- The pivot on which a palletizing robot's wrist swings at the forearm's tip.
- Datum: mid-plane of the forearm's eye, which is 58 mm wide. Its 26 mm bore opens into a recess 38 mm across and 3 deep on the near face. An M8 set screw comes in from below at the mid-plane.
- Two taper roller bearings, 25 × 47 × 15 mm, sit outside the eye with their inner faces 29 mm from the datum. The wrist's caps push them inward.
- The caps leave room up to 48 mm either side of the datum.
- The shaft goes in from the near side, through the fork. It must come out again for service.
- Load: up to 1.6 kN across either bearing, swinging slowly.
- 300 needed each year.

Strength does not size this shaft: 1.6 kN at 7.5 mm from the eye bends a 25 mm journal with about 8 MPa. The bearings' bore does. What matters is location and removal.

A collar of 32 × 3 mm drops into the eye's recess and ends flush at 29 mm, so it stops the shaft and shoulders the near bearing. On the far side the journal starts 1 mm inside the eye, and that bearing rests on the eye's own face.

The set screw bites in a groove 10 mm wide and 23 mm in diameter. Any burr stays below the 25.98 mm seat, and the shaft still slides out. M8 threads in both ends draw the bearings on and the shaft out. The journals, at 25.02 mm, hold the inner rings tight.

It is turned from toughened 42CrMo4, which stands up to the screw and to repeated fitting; journals and seat are ground. Overall length is 88 mm, flush with the bearings.

The part in CadQuery (millimetres):

```python
"""Wrist shaft."""

import math
import cadquery as cq

PIVOT_BORE = 25
PIVOT_WIDE = 15
JOURNAL = PIVOT_BORE + 0.02
TIP_HALF = 29
TIP_BORE = 26
COLLAR_D = 32
COLLAR_THICK = 3

WRIST_SHAFT_HALF, SHAFT_SEAT_R, SHAFT_GROOVE_R, SHAFT_GROOVE_HALF = TIP_HALF + PIVOT_WIDE, (TIP_BORE - 0.02) / 2, 11.5, 5
WRIST_SHAFT = [
    (0, -WRIST_SHAFT_HALF),
    (JOURNAL / 2, -WRIST_SHAFT_HALF),
    (JOURNAL / 2, 1 - TIP_HALF),
    (SHAFT_SEAT_R, 3 - TIP_HALF),
    (SHAFT_SEAT_R, -SHAFT_GROOVE_HALF),
    (SHAFT_GROOVE_R, -SHAFT_GROOVE_HALF),
    (SHAFT_GROOVE_R, SHAFT_GROOVE_HALF),
    (SHAFT_SEAT_R, SHAFT_GROOVE_HALF),
    (SHAFT_SEAT_R, TIP_HALF - COLLAR_THICK),
    (COLLAR_D / 2, TIP_HALF - COLLAR_THICK),
    (COLLAR_D / 2, TIP_HALF),
    (JOURNAL / 2, TIP_HALF),
    (JOURNAL / 2, WRIST_SHAFT_HALF),
    (0, WRIST_SHAFT_HALF),
]

# M8 threads, one in each end
THREAD_D, THREAD_DEPTH, PITCH = 8, 14, 1.25
DRILL = 6.8
DRILLED = THREAD_DEPTH + 3 * PITCH

shaft = (
    cq.Workplane("XZ")
    .polyline(WRIST_SHAFT)
    .close()
    .revolve(360, (0, 0, 0), (0, 1, 0))
    .faces("<Z or >Z")
    .edges()
    .chamfer(1)
)

thread = (
    cq.Workplane("XZ", origin=(0, 0, WRIST_SHAFT_HALF))
    .polyline([
        (0, 0),
        (THREAD_D / 2, 0),
        (THREAD_D / 2, -THREAD_DEPTH),
        (DRILL / 2, -THREAD_DEPTH),
        (DRILL / 2, -DRILLED),
        (0, -DRILLED - DRILL / 2 / math.tan(math.radians(70))),
    ])
    .close()
    .revolve(360, (0, 0, 0), (0, 1, 0))
)

result = shaft.cut(thread).cut(thread.mirror("XY"))
```
